Users change spray tips on a roof-cleaning drone in the field, with gloves on. Design the cap that holds a tip: four per aircraft, 400 a year.

Datum: the spray boom's axis, above the cap; sizes in mm.

- Nozzle stem: 18 across, ending 46 below the datum. Two opposite lugs, 22.5 across, 6 wide, with 1.5 radii where their sides meet the stem, lie from 36 to 40 below. Above 14 the body widens to 26.
- The cap goes on with a quarter turn and must not shake loose. When shut, the lugs lie along the boom.
- Tip (ISO 8169): flange 15 × 2, body 12.3 across with flats 8 apart along the fan. The fan must stand 8° off the boom's line.
- Gasket: EPDM, 17.5 across, bore 8, 2 thick, between stem and tip, squeezed to 1.6.
- 5 bar gives up to 120 N downward. Cleaning liquids.

Inside grooves with ramps would need a collapsing core in a mould. Printed in PA12 they cost nothing extra, which suits 400 a year.

The cap is 27 mm across. The lugs enter through two slots, then turn under ledges 3 mm thick. Ramps 4 mm long and 0.8 mm high draw the cap up onto its gasket as it turns. Near the end each lug clicks past a 0.3 mm detent and meets the end of its groove, so the user feels that it is shut. The squeezed gasket presses with some 250 to 450 N, for rubber of 50 to 60 Shore A. With the 120 N, up to 570 N spreads over two ledges, each 6 × 3 mm in shear, which is 16 MPa. Printed PA12 shears at about 25 MPa, so they hold. Outside the grooves 2 mm of wall is left.

The 2 mm floor has an opening with flats, turned by 8°. It keys the tip, so every fan stands at the right angle without adjustment. Two wings, 39 mm across and 13 mm high, give a gloved hand its grip. Fits have about 0.4 mm or more of play for printing. Left sharp, the inner corners of the slots and of the grooves' ends would clear the radii at the lugs' roots by only 0.05 mm, and a printed cap might bind there. These upright corners have a 0.5 mm chamfer, which gives them 0.19 mm, about the 0.2 mm a side that the lugs have elsewhere.

The part in FreeCAD (millimetres):

```python
"""Nozzle cap. A quarter-turn wing cap. Ramps draw it onto the gasket, the lugs click past two detents and meet the ends of their grooves, and its floor keys the tip."""

import math
import FreeCAD as App
import Part
from FreeCAD import Vector

PRINT_PLAY = 0.4
NOZZLE_STEM_D, NOZZLE_L = 18, 46
BAYONET_D = 22.5
BAYONET_W = 6
BAYONET_H = 4
BAYONET_DROP = 36
BAYONET_RAMP_L, BAYONET_RAMP_H, DETENT, DETENT_R, DETENT_ANGLE = 4, 0.8, 0.3, 0.8, 19
BAYONET_CHAMFER = 0.5  # on the upright corners beside the radii at the lugs' roots
TIP_FLANGE_D = 15
TIP_FLANGE_T = 2
TIP_D = 12.3
TIP_FLATS = 8
FAN_TURN = 8
TIP_GASKET_GAP = 1.6
NOZZLE_CAP_D, NOZZLE_CAP_TOP, NOZZLE_CAP_FLOOR, WING_SPAN, WING_T, WING_H = 27, 33, 2, 39, 6, 13
Y = Vector(0, 1, 0)
Z = Vector(0, 0, 1)


def polar(radius, degrees, across=0):
    a = math.radians(degrees)
    return radius * math.cos(a) - across * math.sin(a), radius * math.sin(a) + across * math.cos(a)


def prism(points, along):
    return Part.Face(Part.makePolygon(points + points[:1])).extrude(along)


def hole(x, y, top, d, depth):
    """A cylinder that goes down from its top."""
    return Part.makeCylinder(d / 2, depth, Vector(x, y, top - depth))


BAYONET_Z = -BAYONET_DROP - BAYONET_H
TIP_SEAT = NOZZLE_L + TIP_GASKET_GAP + TIP_FLANGE_T


def tip_section(play=0):
    """Its flats lie along the fan."""
    r, y = (TIP_D + play) / 2, (TIP_FLATS + play) / 2
    x = math.sqrt(r**2 - y**2)
    return Part.Face(Part.Wire([
        Part.LineSegment(Vector(-x, -y, 0), Vector(x, -y, 0)).toShape(),
        Part.Arc(Vector(x, -y, 0), Vector(r, 0, 0), Vector(x, y, 0)).toShape(),
        Part.LineSegment(Vector(x, y, 0), Vector(-x, y, 0)).toShape(),
        Part.Arc(Vector(-x, y, 0), Vector(-r, 0, 0), Vector(-x, -y, 0)).toShape(),
    ]))


bottom, reach, half = -TIP_SEAT - NOZZLE_CAP_FLOOR, (BAYONET_D + PRINT_PLAY) / 2, (BAYONET_W + PRINT_PLAY) / 2
throat = math.sqrt((NOZZLE_STEM_D / 2 + PRINT_PLAY)**2 - half**2)  # how far out a slot's sides meet the bore
outer, inner = (throat + 3 * BAYONET_CHAMFER, half - 1.4 * BAYONET_CHAMFER), (throat - BAYONET_CHAMFER, half + 1.4 * BAYONET_CHAMFER)  # the chamfer's line, run on at both ends

# the room that one lug passes through
groove_z = BAYONET_Z - PRINT_PLAY
way = Part.makeBox(BAYONET_D, BAYONET_D, BAYONET_H + PRINT_PLAY, Vector(-half, -half, groove_z))
slot = prism([
    Vector(-half, 0, -BAYONET_DROP),
    Vector(half + BAYONET_RAMP_L, 0, -BAYONET_DROP),
    Vector(half, 0, BAYONET_RAMP_H - BAYONET_DROP),
    Vector(half, 0, -NOZZLE_CAP_TOP),
    Vector(-half, 0, -NOZZLE_CAP_TOP),
], Y * BAYONET_D)
way = way.fuse(slot)
for turn, top in ((0, -BAYONET_DROP), (90, -NOZZLE_CAP_TOP)):  # chamfers the corners of the groove's end, then of the slot
    corners = [Vector(*polar(x, turn, y), groove_z) for x, y in ((outer[0], -outer[1]), outer, inner, (inner[0], -inner[1]))]
    way = way.fuse(prism(corners, Z * (top - groove_z)))
way = way.removeSplitter()
way = way.common(Part.makeCylinder(reach, 2 * NOZZLE_L, Vector(0, 0, -NOZZLE_L)))
way = way.cut(hole(*polar(BAYONET_D / 2 - DETENT + DETENT_R, DETENT_ANGLE), 0, 2 * DETENT_R, NOZZLE_L))

cap = Part.makeCylinder(NOZZLE_CAP_D / 2, -NOZZLE_CAP_TOP - bottom, Vector(0, 0, bottom))
cap = cap.makeFillet(3, [e for e in cap.Edges if abs(e.CenterOfMass.z - bottom) < 0.01])
wings = Part.makeBox(WING_SPAN, WING_T, WING_H, Vector(-WING_SPAN / 2, -WING_T / 2, -NOZZLE_CAP_TOP - 1 - WING_H))
wings = wings.makeFillet(WING_H / 3, [e for e in wings.Edges if abs(e.Length - WING_T) < 0.01])
cap = cap.fuse(wings).removeSplitter()
cap = cap.cut(hole(0, 0, -NOZZLE_CAP_TOP, NOZZLE_STEM_D + 2 * PRINT_PLAY, NOZZLE_L + TIP_GASKET_GAP - NOZZLE_CAP_TOP))
cap = cap.cut(hole(0, 0, -NOZZLE_CAP_TOP, TIP_FLANGE_D + PRINT_PLAY, TIP_SEAT - NOZZLE_CAP_TOP))
for turn in (0, 180):
    cap = cap.cut(way.rotated(Vector(0, 0, 0), Z, turn))
tip = tip_section(PRINT_PLAY).extrude(Z * NOZZLE_CAP_FLOOR)
tip.Placement = App.Placement(Vector(0, 0, bottom), App.Rotation(Z, FAN_TURN))
cap = cap.cut(tip)

result = cap.removeSplitter()
Part.show(result)
```
